Each robot has two belt tracks facing opposite ways, each in a hood split down the middle. Please design the outer half: 100,000 a year.

Datum: seam plane, midway between the axles; X along the track, Y up, Z outward.

- Axles at X ±27.55, ending at Z 12.4, in bushes 7 mm outside and 3 mm long, inner faces at Z 9.7. Wheel hubs and flanges, at most 23.5 mm in radius, reach Z 9.5. A tight belt loads each bush with up to 50 N.
- Belt: outside radius 26, edge at Z 8. Its upper run can bow up 3.3 mm.
- Inner half: screw bosses end at the seam at (0, −9) and (0, 13), for 2.9 mm screws. Its lip reaches 1.2 mm over the seam, outside radius 27.8.
- Chassis: foam gasket at Y −14, 117 x 29 mm outside, round a 109 x 21 mm opening. Screw bosses at X ±65.5, Z 7.5, tops at Y −1, also for 2.9 mm screws.
- Cable clips stand at Z 17.

Open to the glass below, under 5 kPa of suction; wet.

Two tracks facing opposite ways suggest one shell for both. Everything here is symmetrical about X = 0, so the same ABS moulding turns round and fits the other side: one mould for 100,000.

The walls are 2 mm. Round the axles the inside radius is 27 at the seam, and at least 0.9 mm off the belt. Between them the roof is arched 3 mm higher, which leaves about 3.9 mm over the belt against its 3.3 mm bow.

The bushes press into 6.94 mm seats. Their bosses stand out 1.9 mm, so the end wall behind each bush stays closed against leaks. 50 N on 7 x 3 mm is 2.4 MPa.

Two hollow columns run between the belt's runs to the seam. Screws go down inside them and clamp 2 mm of plastic. A rebate 1.4 mm deep takes the inner half's lip. A foot along the lower edge covers the gasket, and ribbed ears at both ends take the chassis screws.

CAD program (CadQuery, mm):

```python
"""Outer shell."""

import math
import cadquery as cq

WALL = 2
DRAFT, CASE_DRAFT = 1, 0.7
CLEAR_D = 3.2
PAD_T = 8
TAPE_T = 1
PLATE_Z = PAD_T + TAPE_T
TRAY_TOP = PLATE_Z + WALL
BOSS_Z = 25
GASKET_GAP = 1
AXLE_Z = 26
BELT_PITCH = 5
SPAN_TEETH = 11
BELT_PULL = 0.1  # the axles stand so much wider than the belt's own centres, which keeps it taut
AXLE_X = (SPAN_TEETH * BELT_PITCH + BELT_PULL) / 2
HOOD_R, HOOD_RISE, HOOD_HALF, HOOD_FOOT = 29, 3, 12.5, TRAY_TOP + GASKET_GAP - AXLE_Z
HOOD_SCREWS = [(0, -9), (0, 13)]
EAR_X, EAR_Z, EAR_T = 65.5, 7.5, 2.5
BUSH_Z = 9.7


def level(z):
    return cq.Workplane("XY", origin=(0, 0, z))


def posts(points, d, root, tip, angle=DRAFT):
    """Round bosses or wells, d across at the tip and drafted from the root."""
    root_r = d / 2 + abs(tip - root) * math.tan(math.radians(angle))
    return level(root).pushPoints(points).circle(root_r).extrude(tip - root, taper=angle)


def holes(points, d, mouth, end, lead_in=0.0):
    """Straight holes from mouth to end, with a lead-in chamfer."""
    tool = level(mouth).pushPoints(points).circle(d / 2).extrude(end - mouth)
    if lead_in:
        tool = tool.union(posts(points, d, mouth, mouth + math.copysign(lead_in, end - mouth), 45))
    return tool


def span(x0, x1, y0, y1, z, amount, angle=0):
    """A block between its edges, extruded from level z with its sides leaning in by the draft."""
    return (
        level(z)
        .center((x0 + x1) / 2, (y0 + y1) / 2)
        .rect(abs(x1 - x0), abs(y1 - y0))
        .extrude(amount, taper=angle)
    )


def polar(radius, angle):
    return radius * math.cos(math.radians(angle)), radius * math.sin(math.radians(angle))


def hood_outline(radius, foot, z):
    """Round about both axles. The roof between is a tangent arch, which leaves the belt's upper run room to bow."""
    end, angle = AXLE_X + radius, 90 - 2 * math.degrees(math.atan(HOOD_RISE / AXLE_X))
    (x, y), (mid_x, mid_y) = polar(radius, angle), polar(radius, angle / 2)
    return (
        level(z)
        .moveTo(-end, 0)
        .lineTo(-end, foot)
        .lineTo(end, foot)
        .lineTo(end, 0)
        .threePointArc((AXLE_X + mid_x, mid_y), (AXLE_X + x, y))
        .threePointArc((0, radius + HOOD_RISE), (-AXLE_X - x, y))
        .threePointArc((-AXLE_X - mid_x, mid_y), (-end, 0))
        .close()
        .val()
    )


def drafted_hood(radius, foot, z, amount, angle=DRAFT):
    """The hood's outline raised from level z, with its sides leaning in by the draft."""
    lean = abs(amount) * math.tan(math.radians(angle))
    wires = [hood_outline(radius, foot, z), hood_outline(radius - lean, foot + lean, z + amount)]
    return cq.Workplane(obj=cq.Solid.makeLoft(wires, True))


def half_hood(side):
    """Half of the hood over a belt, on the +Z or -Z side of the seam, with its gasket foot and ears."""
    back, inside, end = side * HOOD_HALF, side * (HOOD_HALF - WALL), AXLE_X + HOOD_R
    foot = (-end - 2, end + 2, HOOD_FOOT, HOOD_FOOT + WALL)
    part = drafted_hood(HOOD_R, HOOD_FOOT, back, -back, CASE_DRAFT)
    part = part.union(span(*foot, back, -back, CASE_DRAFT))
    for way in (-1, 1):
        ear = (way * (end - 1), way * (EAR_X + 3.8), BOSS_Z - AXLE_Z - 0.03, BOSS_Z - AXLE_Z + EAR_T + 0.03)
        gusset = [(way * (end - 2), 1), (way * (EAR_X + 3), 1), (way * (end - 3.5), 11)]
        part = (
            part.union(span(*ear, inside, side * 4 - inside, 0.5))
            .union(span(*ear, back, inside - back))
            .union(level(back).polyline(gusset).close().extrude(inside - back))
        )
    part = part.union(span(*foot, back, side * 2, DRAFT))
    part = part.cut(drafted_hood(HOOD_R - WALL, HOOD_FOOT - 2, 0, inside, CASE_DRAFT))
    ear_holes = (
        cq.Workplane("XZ", origin=(0, 5, 0))
        .pushPoints([(-EAR_X, side * EAR_Z), (EAR_X, side * EAR_Z)])
        .circle(CLEAR_D / 2)
        .extrude(8)
    )
    return part.cut(ear_holes)


seats, inside = [(-AXLE_X, 0), (AXLE_X, 0)], HOOD_HALF - WALL
result = (
    half_hood(1)
    .cut(drafted_hood(HOOD_R - 1.1, HOOD_FOOT - 2, 0, 1.4))  # rebate for the lap
    .union(posts(seats, 10.4, inside, BUSH_Z))
    .union(posts(seats, 10.4, HOOD_HALF, HOOD_HALF + 1.9))
    .cut(holes(seats, 6.94, BUSH_Z, BUSH_Z + 3, 0.3))
    .union(posts(HOOD_SCREWS, 9, inside, 0, 0.6))
    .cut(posts(HOOD_SCREWS, 6, HOOD_HALF + 2, WALL, 0.6))
    .cut(holes(HOOD_SCREWS, CLEAR_D, 0, WALL))
)
```
